- The user turns a can opener with this part, with thumb and fingers.
- Datum: its lower end on the shaft axis; heights in mm.
- A steel shaft, 6.9 across, comes up through it. The shaft's head, 10.5 round with four flats 8.5 apart, lies from 12.8 to 19.8. The part must hold it for good.
- While the shaft's far end is peened, a 6 mm anvil must reach the head from above.
- A 13 mm thrust washer bears on the lower end.
- The opener's front plate is 2.2 below the datum. Rivet heads stand up to 1.5 above it, and handles lie beside it at about its level. Fingers need room in between.
- A steel inlay, 54.5 x 13, covers the middle of the top and has a 3 mm wide tab at each end to hold it. It is a shallow lid of 0.4 sheet, 1.6 high: its rim sits 1.2 deep in the top, and its face stands 0.4 proud.
- Torque: 1.5 N m, 4 at worst.
- Wet hands, washing up. 300,000 a year.

The shaft's flats give a positive hold if plastic is moulded round them, so the knob is PP with 30% glass, moulded on the shaft.

It is a bar 80 mm long and 23 mm wide. At 1.5 N m the fingers push with 1.5 / 0.08 = 19 N at each end. The wings start 6 mm above the lower end, 8.2 mm over the plate, which clears the rivets and leaves room for fingertips. A 14 mm hub below them bears on the washer.

The back is cored out to 2.5 mm side walls, with 1.1 mm ribs between hub and wings, so that it cools evenly. Outer walls have 1° of draft.

The arched top has a 1.2 mm deep recess for the inlay, with a slot at each end for its tabs. Under the inlay, a 7 mm hole lets the anvil reach the shaft's head.

CAD program (FreeCAD, mm):

```python
"""Knob."""

from math import acos, atan2, cos, radians, sin, tan

import FreeCAD as App
import Part
from FreeCAD import Vector

RUN, DRAFT = 0.1, 1  # play in sized bores, moulded walls
BORE = 7
SHAFT_HEAD, HEAD_AF = (10.5, 7), 8.5
KNOB_PLAN, KNOB_EDGE = (80, 23, 170, 21, 4.5), 3
INLAY_PLAN = (54.5, 13, 185, 0, 2.8)
INLAY_GAP = 0.2
KNOB_H, WING_Z, WING_EDGE, CROWN = 22, 6, 1.2, 300
KNOB_WALL, KNOB_TOP, KNOB_HUB, RIB_T, RIB_X, RIB_Z = 2.5, 3.2, 14, 1.1, 17, 10
ANVIL_HOLE, HEAD_COVER = 7, 1
RECESS = 1.2
CLIP_W = 3
CLIP_SLOT = 1
HEAD_SEAT = KNOB_H - RECESS - HEAD_COVER - SHAFT_HEAD[1]
SHAFT_D = BORE - RUN


def squared(d, flats, height):
    """A round with four flats."""
    block = Part.makeBox(flats, flats, height, Vector(-flats / 2, -flats / 2, 0))
    return Part.makeCylinder(d / 2, height).common(block)


def make_drive_shaft():
    """The knob is moulded round the square head."""
    shaft = Part.makeCylinder(SHAFT_D / 2, HEAD_SEAT)
    head = squared(SHAFT_HEAD[0], HEAD_AF, SHAFT_HEAD[1]).translated(Vector(0, 0, HEAD_SEAT))
    return shaft.fuse(head)


def bar_outline(plan, inset):
    length, width, side_r, end_r, corner_r = plan
    side_centre = Vector(0, width / 2 - side_r, 0)
    end_centre = Vector(length / 2 - end_r, 0, 0)

    # The corner's centre lies corner_r inside both the side and the end.
    reach = side_r - corner_r
    if end_r:
        base = end_centre - side_centre
        angle = atan2(base.y, base.x) - acos(
            (reach**2 + base.Length**2 - (end_r - corner_r) ** 2) / (2 * reach * base.Length)
        )
    else:
        angle = acos((length / 2 - corner_r) / reach)
    to_side = Vector(cos(angle), sin(angle), 0)
    corner = side_centre + to_side * reach
    to_end = (corner - end_centre).normalize() if end_r else Vector(1, 0, 0)

    radius = corner_r - inset
    p_end = corner + to_end * radius
    p_mid = corner + (to_end + to_side).normalize() * radius
    p_side = corner + to_side * radius
    end_low = Vector(p_end.x, -p_end.y, 0)
    end_tip = Vector(length / 2 - inset, 0, 0)
    side_tip = Vector(0, width / 2 - inset, 0)
    side_left = Vector(-p_side.x, p_side.y, 0)
    mid_left = Vector(-p_mid.x, p_mid.y, 0)
    end_left = Vector(-p_end.x, p_end.y, 0)

    curves = []
    for side in (1, -1):
        if end_r:
            curves.append(Part.Arc(end_low * side, end_tip * side, p_end * side))
        else:
            curves.append(Part.LineSegment(end_low * side, p_end * side))
        curves.append(Part.Arc(p_end * side, p_mid * side, p_side * side))
        curves.append(Part.Arc(p_side * side, side_tip * side, side_left * side))
        curves.append(Part.Arc(side_left * side, mid_left * side, end_left * side))
    return Part.Wire([curve.toShape() for curve in curves])


def under_crown(depth):
    """All that lies more than depth under the knob's arched face."""
    width = KNOB_PLAN[1]
    return (
        Part.makeCylinder(CROWN - depth, 2 * width, Vector(0, 0, -width))
        .rotated(Vector(0, 0, 0), Vector(1, 0, 0), 90)
        .translated(Vector(0, 0, KNOB_H - CROWN))
    )


def crowned(plan, inset, depth, edge, draft=0):
    """A bar that rises from the rim of the knob's wings to depth under its face, with a round top edge."""
    foot = bar_outline(plan, inset).translated(Vector(0, 0, WING_Z))
    top = bar_outline(plan, inset + KNOB_H * tan(radians(draft))).translated(Vector(0, 0, WING_Z + KNOB_H))
    bar = Part.makeLoft([foot, top], True, True).common(under_crown(depth))
    face = max(bar.Faces, key=lambda f: f.CenterOfMass.z)
    return bar.makeFillet(edge, face.Edges)


def knob_hub():
    height = KNOB_H - KNOB_WALL
    return Part.makeCone(KNOB_HUB / 2, KNOB_HUB / 2 + height * tan(radians(DRAFT)), height)


def solid_knob():
    wings = crowned(KNOB_PLAN, 0, 0, KNOB_EDGE, DRAFT)
    underside = min(wings.Faces, key=lambda f: f.CenterOfMass.z)
    return wings.makeFillet(WING_EDGE, underside.Edges).fuse(knob_hub())


def knob_recess():
    """The room for the inlay, and under it the hole through which an anvil backs the shaft's head."""
    depth = RECESS + HEAD_COVER
    anvil_hole = Part.makeCylinder(ANVIL_HOLE / 2, depth, Vector(0, 0, KNOB_H - depth))
    return (
        Part.Face(bar_outline(INLAY_PLAN, -INLAY_GAP))
        .extrude(Vector(0, 0, KNOB_H + RECESS))
        .cut(under_crown(RECESS))
        .fuse(anvil_hole)
    )


def rectangle(x, length, width, z):
    a, b = length / 2, width / 2
    return Part.makePolygon([
        Vector(x - a, -b, z),
        Vector(x + a, -b, z),
        Vector(x + a, b, z),
        Vector(x - a, b, z),
        Vector(x - a, -b, z),
    ])


def knob_coring():
    """The hollow behind the knob's face, between hub and ribs, with the slots for the inlay's tabs."""
    coring = crowned(KNOB_PLAN, KNOB_WALL, KNOB_TOP, WING_EDGE, DRAFT)
    growth = 2 * KNOB_H * tan(radians(DRAFT))
    for x, size in ((0, (2 * RIB_X, RIB_T)), *((x, (RIB_T, KNOB_PLAN[1])) for x in (-RIB_X, 0, RIB_X))):
        foot = rectangle(x, size[0], size[1], RIB_Z)
        top = rectangle(x, size[0] + growth, size[1] + growth, RIB_Z + KNOB_H)
        coring = coring.cut(Part.makeLoft([foot, top], True, True))
    coring = coring.cut(knob_hub())
    slot_x = (INLAY_PLAN[0] + 2 * INLAY_GAP - CLIP_SLOT) / 2
    slot_w = CLIP_W + 2 * INLAY_GAP
    slots = [
        Part.makeBox(CLIP_SLOT, slot_w, KNOB_H, Vector(x - CLIP_SLOT / 2, -slot_w / 2, RIB_Z))
        for x in (-slot_x, slot_x)
    ]
    return coring.multiFuse(slots).common(under_crown(RECESS))


result = (
    solid_knob()
    .cut(knob_coring())
    .cut(knob_recess())
    .cut(make_drive_shaft())
    .removeSplitter()
)
Part.show(result)
```
